- The single arm from which a drone's camera hangs and tilts.
- Datum: the tilt axis, and the tilt motor's mounting face. "Outboard" means away from the camera.
- Motor: 35 mm across, on the inboard side, with four M2.5 threads on a 19 mm circle. Camera wires come through its 7 mm bore; its own leads leave 12 mm above the axis.
- Above: a plate whose underside is 67 mm over the axis. Two M3 screws come down through it, 4.5 mm outboard of the datum face and 8.75 mm fore and aft.
- About sixteen thin wires run from the motor up to that plate, sheltered from rain and handling, yet open to repair.
- A 3 mm steel stop pin stands parallel to the axis, 18 mm above it and 8.75 mm aft.
- Load: 0.2 kg of camera, 75 mm inboard of the screws, at up to 10 g.
- Yearly number: 100. Weight counts.

The arm is a beam and a wire duct at once, so it is milled from 6061 as an open channel, 9 mm thick, and closed by a screwed cover. The channel is 11 mm wide and 6.5 mm deep. The 2.5 mm floor left behind it carries the motor's screws.

The shank is 24 mm wide, which leaves a 6.5 mm rib on each side. The M3 holes in the top need that width: 1.75 mm of metal remains on each side of the thread. Bending is light: 1,470 N mm / 203 mm³ = 7 MPa.

The round head is 36 mm across, just over the motor. Two 8 mm holes let in the camera's wires and the motor's leads, and a pair of small holes takes a cable tie. The stop pin is pressed into a reamed hole through the full 9 mm, where the rib meets the head. A 3 mm drain at the bottom lets out water that gets past the cover.

The part in build123d (millimetres):

```python
"""Yoke arm, lying on the motor's mounting face: z runs outboard along the tilt axis, y up and x aft."""

from math import cos, radians, sin
from build123d import *

CLEAR = {2: 2.4, 2.2: 2.5, 2.5: 2.9, 3: 3.4}
PIN_PRESS = 0.02
PAN_Z = 227
DAMPER_T = 2
DAMPER_H = 15
UPPER_Z = PAN_Z - DAMPER_T
LOWER_Z = UPPER_Z - DAMPER_H - DAMPER_T
TILT_BORE = 7
TILT_PCD = 19
TILT_Z = 141
YOKE_T = 9
YOKE_W = 24
YOKE_HEAD = 36
YOKE_FLOOR = 2.5
YOKE_CHANNEL = 11
YOKE_L, YOKE_RIB, CHANNEL_Z = LOWER_Z - TILT_Z, (YOKE_W + YOKE_CHANNEL) / 4, (YOKE_T + YOKE_FLOOR) / 2
YOKE_COVER_SCREWS = [(x, y) for x in (YOKE_RIB, -YOKE_RIB) for y in (24, 52)]
TILT_LEAD_AT = (0, 12)
YOKE_TIE_Y = 40
YOKE_TIE_HOLES = ((3.5, YOKE_TIE_Y), (-3.5, YOKE_TIE_Y))
YOKE_DRAIN = 3
STOP_PIN_D = 3
STOP_PIN_AT = (YOKE_RIB, 18)
CUT = Mode.SUBTRACT
MIDDLE = ((0, 0),)


def bolt_circle(d):
    return [(d / 2 * cos(radians(a)), d / 2 * sin(radians(a))) for a in (45, 135, 225, 315)]


def rod(d, start, end, at=MIDDLE, plane=Plane.XY, mode=Mode.ADD):
    """Round bosses or holes along a plane's normal."""
    with BuildSketch(plane.offset(start)) as sketch, Locations(*at):
        Circle(d / 2)
    extrude(sketch.sketch, end - start, mode=mode)


def keyhole(head, width, length, blend):
    with BuildSketch() as plan:
        Circle(head / 2)
        Rectangle(width, length, align=(Align.CENTER, Align.MIN))
        fillet(plan.vertices().filter_by(lambda v: 1 < v.Y < head / 2), blend)
    return plan.sketch


def yoke_plan():
    return keyhole(YOKE_HEAD, YOKE_W, YOKE_L, 12)


def yoke_channel():
    return keyhole(YOKE_HEAD - 4, YOKE_CHANNEL, YOKE_L + 6, 3)


with BuildPart() as arm:
    extrude(yoke_plan(), YOKE_T)
    extrude(Pos(0, 0, YOKE_FLOOR) * yoke_channel(), YOKE_T, mode=CUT)
    rod(TILT_BORE + 1, 0, YOKE_FLOOR, [(0, 0), TILT_LEAD_AT], mode=CUT)
    rod(CLEAR[2.5], 0, YOKE_FLOOR, (*bolt_circle(TILT_PCD), *YOKE_TIE_HOLES), mode=CUT)
    rod(2, YOKE_T - 5, YOKE_T, YOKE_COVER_SCREWS, mode=CUT)  # M2
    rod(3, -YOKE_L, 8 - YOKE_L, [(x, YOKE_T / 2) for x in (YOKE_RIB, -YOKE_RIB)], Plane.XZ, CUT)  # M3
    rod(YOKE_DRAIN, 0, YOKE_HEAD, [(0, CHANNEL_Z)], Plane.XZ, CUT)
    rod(STOP_PIN_D - PIN_PRESS, 0, YOKE_T, [STOP_PIN_AT], mode=CUT)  # the pin is pressed in flush with the arm's outboard face, under the cover

result = arm.part
```
